This lever swings a toy robot's arm, but lets go when a child turns the arm by hand. Sizes run inward from the outer face of the arm journal's flange.

- Journal: flange to 2 mm, then a 16.3 mm step to 3.2 mm, then a 14 mm drum to 8.3 mm. An O-ring 14 x 1.5 on the drum must slip at about 0.15 N m and needs 2.2 mm of width.
- Driving fork: 12.3 to 15.3 mm in, slot 4.2 mm wide. It moves 2.5 mm up and down from the shoulder's height, and the arm should swing 13 to 15 degrees each way.
- Two fixed stops, 6.6 mm above and below the shoulder's height, from 13.5 mm out and 2.9 to 6.5 mm in. They hold the lever near its place during assembly.
- A rib 2.4 to 3.4 mm in leaves a 20.4 mm hole round the lever.
- Greased. 400,000 a year.

The swing sets the radius: 2.5 mm of travel on 10.5 mm gives asin(2.5/10.5) = 14 degrees. A 4 mm peg stands there, on a 5.6 mm boss that stops 0.4 mm short of the fork.

The grip comes from the O-ring's seat. At 16.6 mm over a 14 mm drum it leaves 1.3 mm for a 1.5 mm cord, a squeeze of 13 %. The seat ends at 5.4 mm, which gives the ring its 2.2 mm beside the journal's step. A chamfer at the mouth lets the ring slide in. Beyond the seat a 14.2 mm bore keeps the lever square on the drum.

At slip the fork pushes with 0.15/0.0105 = 14 N. The middle of the fork is 7.6 mm from the boss's root, so the boss bends with 14 × 7.6/17.2 = 6 MPa, which is little for acetal. Acetal also slides well in the fork.

A tail 3 mm wide runs out to 17 mm. It meets the stops at about 18 degrees, 4 beyond the driven swing, so it never touches while the toy dances. All of it moulds along the axis.

The model, in CadQuery:

```python
"""Arm lever. A ring that grips the journal's drum through the O-ring, with the peg that the leg bar rocks and a tail that meets the stops."""

import math
import cadquery as cq


def tan(angle):
    return math.tan(math.radians(angle))


LEAD_IN = 0.4
JOURNAL_END = 41.8
FLANGE_T = 2
DRUM_D = 14
DRUM_END = 8.3
RING_SEAT = 16.6
RING_ROOM = 2.2
RING_STEP = 1.2  # a step on the journal keeps the O-ring inside the lever's seat, wherever the lever floats
RING_FLOOR = FLANGE_T + RING_STEP + RING_ROOM  # of that seat
LEVER_R, LEVER_T, LEVER_D, PEG_D, PEG_BOSS = 10.5, 2, 19.6, 4, 5.6
TAIL_R = 17
TAIL_W = 3
BOOT_X = 28
LEG_T = 3
LEG_FLOAT = 0.2  # on each side
GUIDE_END = BOOT_X + LEG_T / 2 + LEG_FLOAT


def peg(d, z0, z1, draft=0.5, x=0):
    """A round peg, or the pin that cores a hole: d across at z0, narrowing toward z1 by the draft."""
    at, way, long = cq.Vector(x, 0, z0), cq.Vector(0, 0, z1 - z0), abs(z1 - z0)
    if draft:
        return cq.Solid.makeCone(d / 2, d / 2 - long * tan(draft), long, at, way)
    return cq.Solid.makeCylinder(d / 2, long, at, way)


face, step = FLANGE_T + 0.1, FLANGE_T + RING_ROOM
neck, tip = JOURNAL_END - GUIDE_END - LEG_FLOAT, JOURNAL_END - BOOT_X + LEG_T / 2 + 1

# the plate: two rounds joined by their common tangents
ring_r, end_r = LEVER_D / 2, PEG_BOSS / 2 + 0.2
c = (ring_r - end_r) / LEVER_R
s = math.sqrt(1 - c**2)
plate = (
    cq.Workplane("XY", origin=(0, 0, step))
    .moveTo(ring_r * c, ring_r * s)
    .threePointArc((-ring_r, 0), (ring_r * c, -ring_r * s))
    .lineTo(LEVER_R + end_r * c, -end_r * s)
    .threePointArc((LEVER_R + end_r, 0), (LEVER_R + end_r * c, end_r * s))
    .close()
    .extrude(LEVER_T)
)
tail = cq.Workplane("XY", origin=(0, 0, step)).box(TAIL_R, TAIL_W, LEVER_T, centered=(False, True, False))

result = (
    plate.union(tail)
    .union(peg(LEVER_D - 0.1, step, face))
    .union(peg(DRUM_D + 4, step + LEVER_T, DRUM_END - 0.2))
    .union(peg(PEG_BOSS, step + LEVER_T, neck, x=LEVER_R))
    .union(peg(PEG_D, neck, tip, x=LEVER_R))
    .edges(">Z")
    .chamfer(LEAD_IN)
    .cut(peg(DRUM_D + 0.2, RING_FLOOR, DRUM_END, -0.5))
    .cut(peg(RING_SEAT, face, RING_FLOOR, 0))
    .cut(peg(RING_SEAT + 0.7, face, face + 0.35, 45))
)
```
